- Closes the palm side of a prosthetic hand just below the fingers. It carries no drive load, only handling and knocks.
- Axes: x toward the thumb, z up, palm toward −y; mm.
- Outer skin to continue: at z 72, x −43.8 to 41.8, front y −14; at z 80, front −12; at z 86, front −9.
- Top edge through (x,z) (−48,81), (−22,84.5), (0,87.5), (20,87.5), (46,85).
- Lower seam with the palm cover, a smooth curve through (−48,69), (−27.5,71), (−11.5,74), (0,75.7), (12,76), (31,73.5), (46,72). The back cover meets it at y 0.
- Frame behind: front face y −8, up to z 81.7, with M2 threads at (−21.5,68.5) and (20.8,70). The palm cover's bosses press there at y −9.5.
- Finger forks 15 wide at (31.5,88), (10,92), (−11.5,90), (−33,84), leaning 1.5°, 0°, −2°, −4° toward +x. Bending fingers sweep down to 7 below these points.
- Yearly need: 200.

This is a sculpted shell with four deep notches, wanted 200 times a year. Sintered PA12 makes it without a mould or draft, and paint gives a surface that can be wiped.

The wall is 1.6 mm round the sides. In front of the frame the piece is solid, about 5 mm thick at the seam, and stays 0.3 mm off the metal.

Each notch is 15.6 mm wide, 0.3 mm clear of the fork on both sides, and goes 9 mm below the knuckle axis. That leaves 2 mm under the bent finger. Posts about 6 mm wide remain between the notches.

Both screws lie below the seam, so two tabs 5.2 mm wide reach down to them. They are 1.5 mm thick, which fills the space between frame and bosses: the palm cover's own screws clamp this piece too, and it needs none of its own.

The model, in build123d:

```python
"""Knuckle cover."""

import functools
import math
from build123d import *

SLIP = 0.3  # play of sintered nylon pieces
CLEAR = {1.6: 1.8, 2: 2.2, 3: 3.4, 4: 4.3}  # ISO 273 clearance holes
RING_T = 2
FINGERS = {  # knuckle x, knuckle z, splay, proximal length, distal length, flexion as it stands
    "index": (31.5, 88, 1.5, 49, 43, 65),
    "middle": (10, 92, 0, 49, 43, 0),
    "ring": (-11.5, 90, -2, 49, 34, 0),
    "little": (-33, 84, -4, 42, 30, 0),
}
KNUCKLE_Y = 2
FORK_W = 15
SWING_AT = (18.5, -29.6, 22)
MODULE = 0.8
SWING_TEETH = 24
FLEX_TEETH = 28
WORM_D = 9.6
SWING_CENTRES, FLEX_CENTRES = ((MODULE * teeth + WORM_D) / 2 for teeth in (SWING_TEETH, FLEX_TEETH))
CASE_R = 7.2
WALL = 1.6
GROOVE_DEPTH = 0.6
PALM_ROWS = [(RING_T, -25, 25, -23, 21, 2, 0), (5, -30.5, 29.5, -23.6, 21, 2.2, 0), (8, -34.5, 33, -24, 21, 2.5, 0), (12, -38.5, 36.5, -24.2, 20.8, 3, 0), (17, -41.5, 39, -24.3, 20.7, 3.6, 0),
             (23, -43.5, 40.6, -24.3, 20.6, 4, 0), (30, -44, 41, -23, 20.5, 4.3, 0), (45, -43.8, 41.2, -17, 20.4, 5, 0), (60, -43.8, 41.6, -15, 20.2, 5.6, 0), (72, -43.8, 41.8, -14, 19.2, 6, 0),
             (80, -43.6, 41.7, -12, 17, 6, 0), (86, -43.2, 41.3, -9, 13.5, 6, 0), (91, -42.8, 40.8, -5.5, 9.5, 6, 0)]
DECK = [(-48, 81), (-22, 84.5), (0, 87.5), (20, 87.5), (46, 85)]
NOTCH_FLOOR = -9
NOTCH_BACK = 7.6
PALM_SEAM = [(-48, 69), (-27.5, 71), (-11.5, 74), (0, 75.7), (12, 76), (31, 73.5), (46, 72)]
UPPER_SCREWS = [(-21.5, 68.5), (20.8, 70)]
BOSS_FLOOR = 1.5
CHASSIS_FRONT = round(SWING_AT[1] + SWING_CENTRES + CASE_R, 2)
FROM_Y = (Align.CENTER, Align.MIN)
FAR = 120
CUT, KEEP = Mode.SUBTRACT, Mode.INTERSECT


def below(points, lift=0):
    """The face under a smooth curve."""
    top = [Vector(x, y + lift) for x, y in points]
    corners = [top[-1], Vector(top[-1].X, -FAR), Vector(top[0].X, -FAR), top[0]]
    return Face(Wire([Edge.make_spline(top), *(Edge.make_line(a, b) for a, b in zip(corners, corners[1:]))]))


def front(y):
    """The plane at that y, with x across and z up; it faces the viewer."""
    return Plane.XZ.offset(-y)


def section(z, x0, x1, y0, y1, n, mid, count=32):
    points = []
    for k in range(count):
        c, s = math.cos(2 * math.pi * (k + 5) / count), math.sin(2 * math.pi * (k + 5) / count)
        r = (abs(c) ** n + abs(s) ** n) ** (-1 / n)
        points.append(Vector((x0 + x1) / 2 + (x1 - x0) / 2 * r * c, mid + (y1 - mid if s > 0 else mid - y0) * r * s, z))
    return Wire([Edge.make_spline(points, periodic=True, parameters=list(range(count + 1)))])


def even(rows, count=22):
    """Rows at even steps, on curves that pass through the given ones and never overshoot them."""
    steps = [math.hypot(b[0] - a[0], max(abs(v - u) for u, v in zip(a[1:5], b[1:5]))) for a, b in zip(rows, rows[1:])]
    rates = [[(v - u) / h for u, v in zip(a, b)] for a, b, h in zip(rows, rows[1:], steps)]
    slopes = [rates[0], *([2 * p * q / (p + q) if p * q > 0 else 0 for p, q in zip(a, b)] for a, b in zip(rates, rates[1:])), rates[-1]]
    out = []
    for i in range(count):
        s, k = i * sum(steps) / (count - 1), 0
        while k < len(steps) - 1 and s > steps[k]:
            s, k = s - steps[k], k + 1
        t, h = s / steps[k], steps[k]
        out.append([(1 + 2 * t) * (1 - t) ** 2 * a + t * (1 - t) ** 2 * h * p + t * t * (3 - 2 * t) * b + t * t * (t - 1) * h * q for a, b, p, q in zip(rows[k], rows[k + 1], slopes[k], slopes[k + 1])])
    return out


def body(rows, wall=0, dome=0, past=(0, 0), bow=0):
    """A smooth solid lofted along Z. wall: the same, so much smaller. dome: the depth of a round far end. past: how far it runs on at each end. bow: how far its end curves toward -Y."""
    start, end = rows[0][0], rows[-1][0]
    rows = [[*r[:6], r[6] if len(r) > 6 else (r[3] + r[4]) / 2] for r in rows]
    near = [(rows[max(k - 1, 0)], rows[min(k + 1, len(rows) - 1)]) for k in range(len(rows))]
    rows = [[r[0], *(r[i] + wall * math.hypot(1, (b[i] - a[i]) / (b[0] - a[0])) * (1 if i % 2 else -1) for i in range(1, 5)), *r[5:]] for r, (a, b) in zip(rows, near)]
    rows[0][0] -= past[0]
    rows[-1][0] += past[1]
    if dome:
        z, x0, x1, y0, y1, n, mid = rows.pop()
        x = (x0 + x1) / 2
        for f in (1, 0.98, 0.93, 0.85, 0.72, 0.55, 0.35, 0.12):
            rows.append([z - dome + (dome - wall) * math.sqrt(1 - f * f), x + (x0 - x) * f, x + (x1 - x) * f, mid + (y0 - mid) * f, mid + (y1 - mid) * f, n, mid])
    return Solid.make_loft([section(z, x0, x1, y0 - (sag := bow * ((z - start) / (end - start)) ** 2), y1 - sag, n, mid - sag) for z, x0, x1, y0, y1, n, mid in even(rows)])


def knuckle(finger):
    x, z, splay = FINGERS[finger][:3]
    return Pos(x, KNUCKLE_Y, z) * Rot(0, splay, 0)


@functools.cache
def palm(wall=0):
    """The palm's form in the hand's frame, or the room that lies so far inside it."""
    deck = Solid.extrude(front(FAR / 2) * below(DECK, -wall), (0, -FAR, 0))
    return (body(PALM_ROWS, wall, past=(wall / 4, 0)) & deck).solid()


def fork_notches():
    return [knuckle(f) * Pos(-FORK_W / 2 - SLIP, NOTCH_BACK - FAR, NOTCH_FLOOR) * Solid.make_box(FORK_W + 2 * SLIP, FAR, FAR) for f in FINGERS]


with BuildPart() as tabs:  # clamped to the chassis under the palm cover's upper bosses
    with BuildSketch(front(CHASSIS_FRONT)):
        with Locations(*UPPER_SCREWS):
            Circle(2.6)
            Rectangle(5.2, FAR, align=FROM_Y)
            Circle(CLEAR[2] / 2, mode=CUT)
    extrude(amount=BOSS_FLOOR)
    add(palm(GROOVE_DEPTH), mode=KEEP)
with BuildPart() as part:
    add(palm())
    add(palm(WALL).split(front(CHASSIS_FRONT - SLIP), Keep.BOTTOM), mode=CUT)
    split(bisect_by=front(-0.1))
    with BuildSketch(front(1)):
        add(below(PALM_SEAM, SLIP / 2))
    extrude(amount=FAR, mode=CUT)
    add(tabs.part)
    add(fork_notches(), mode=CUT)

result = part.part
```
